This conductor gathers the current of one column of solar cells at the top of a panel and leads it to a terminal near the panel's middle. Measured from the panel's centre, five soldered tabs, each 2 mm wide, arrive at x = 17.2, 48.5, 79.9, 111.2 and 142.6 mm and end at y = 251.75; the terminal, 5 mm wide, is centred on x = 13 and reaches y = 250.25, while another terminal at a different voltage ends at x = 2.5. The cells stop at y = 245.75 and a sewn binding begins at y = 253.25; the current is 1.72 A, the part is sealed in encapsulant for life behind a clear front, and 160,000 are needed a year.

The free strip between cells and binding is 7.5 mm high. A ribbon 5 mm wide, from y = 247.25 to 252.25, leaves 1.5 mm to the cells and 1 mm to the binding, and the tabs lap it by 4.5 mm.

Solder-coated copper 0.2 mm thick gives a section of 1 mm2. Even if all 1.72 A ran its whole length, it would lose only about 4 mV. Its front is black, because it shows through the clear face.

The length is 134 mm. It starts flush with the terminal's inner edge at x = 10.5, which keeps 8 mm from the other terminal, and ends 1 mm past the last tab. A plain rectangle is enough, so it is sheared from the reel without scrap, and the same piece serves either column.

The part in OpenSCAD (millimetres):

```openscad
// Bus ribbon, centred on its own origin, which lies at x = 77.5, y = 249.75 from the panel's centre; z = 0 is its back.

$fn = 96;

CELL_T = 0.2;
CELL_W = 156.75;
COLUMN_GAP = 3;
BUSBARS = 5;
COLUMN_X = (CELL_W + COLUMN_GAP) / 2;
TAB_X = [for (i = [0 : BUSBARS - 1]) (i - (BUSBARS - 1) / 2) * CELL_W / BUSBARS];
TAB_W = 2;
BUS_W = 5;
BUS_END = COLUMN_X + TAB_X[BUSBARS - 1] + TAB_W;
PAD_X = 13;
BUS_START = PAD_X - BUS_W / 2;
width = BUS_END - BUS_START;
length = BUS_W;
thickness = CELL_T;

linear_extrude(thickness)
    square([width, length], center = true);
```
